A drone's landing leg folds between two cheeks, and a pair of opposed spring-loaded pins locks it, down or folded. This is one such pin. Its axis lies 28 mm from the hinge and the skid is 385 mm from it. Measured from the cheek's inner face, the cheek is 2 mm thick outward, with a 10 mm hole for each position; inward, the leg has a 12 mm bore whose floor is 11.5 mm away. A coil spring, 6 mm across and 15 mm long when free, stands on that floor. A landing turns the leg with 27 N·m, shared by both pins. The user presses the pins in with thumb and finger and swings the leg, and they slide under the cheeks to the next hole. It is used outdoors, and 480 are needed a year.

27 N·m at 28 mm is 964 N, or 482 N a pin. The pin is turned from 303 stainless steel, with all outside diameters in one chucking.

The nose is 9.9 mm across and straight for 1.8 mm, nearly the cheek's full thickness, so it presses the hole with 482 / (9.9 x 1.8) = 27 MPa. The 0.1 mm of play becomes about 1.4 mm at the skid.

A cone, 1.3 mm high, ends the nose. The thumb has to push only the straight part below the cheek; as the leg starts to swing, the hole's edge drives the cone down the rest of the way. A finger couldn't easily follow a flat-ended pin 2 mm into a 10 mm hole.

Behind the nose an 11.95 mm body, 8 mm long, guides the pin, and its shoulder stops against the cheek. That leaves 3.5 mm of travel, 0.4 more than the nose stands out. The spring sits in a 6.5 mm pocket, 7 mm deep, which leaves it 10.5 mm of length when locked.

CAD program (CadQuery, mm):

```python
"""Lock pin."""

import cadquery as cq

BUSH_PLAY = 0.05
LOCK_D = 12
LOCK_HOLE_D = 10
LOCK_PLAY = 0.1
LOCK_BODY_L, LOCK_STEP_L, LOCK_TIP_L, LOCK_TIP_D, LOCK_POCKET = 8, 1.8, 1.3, 6, (6.5, 7)

LOCK_PIN_OUTSIDE = [(LOCK_TIP_D / 2, LOCK_STEP_L + LOCK_TIP_L), ((LOCK_HOLE_D - LOCK_PLAY) / 2, LOCK_STEP_L), ((LOCK_HOLE_D - LOCK_PLAY) / 2, 0),
                    ((LOCK_D - BUSH_PLAY) / 2, 0), ((LOCK_D - BUSH_PLAY) / 2, 0.3 - LOCK_BODY_L), ((LOCK_D - BUSH_PLAY) / 2 - 0.3, -LOCK_BODY_L)]


def make_lock_pin():
    """z = 0 is the shoulder that bears on the cheek. Thumb and finger press a leg's two pins in, and their cones ride under the cheeks."""
    d, depth = LOCK_POCKET
    return (
        cq.Workplane("XZ")
        .polyline([(0, LOCK_STEP_L + LOCK_TIP_L), *LOCK_PIN_OUTSIDE, (d / 2, -LOCK_BODY_L), (d / 2, depth - LOCK_BODY_L), (0, depth - LOCK_BODY_L)])
        .close()
        .revolve(360, (0, 0), (0, 1))
    )


result = make_lock_pin()
```
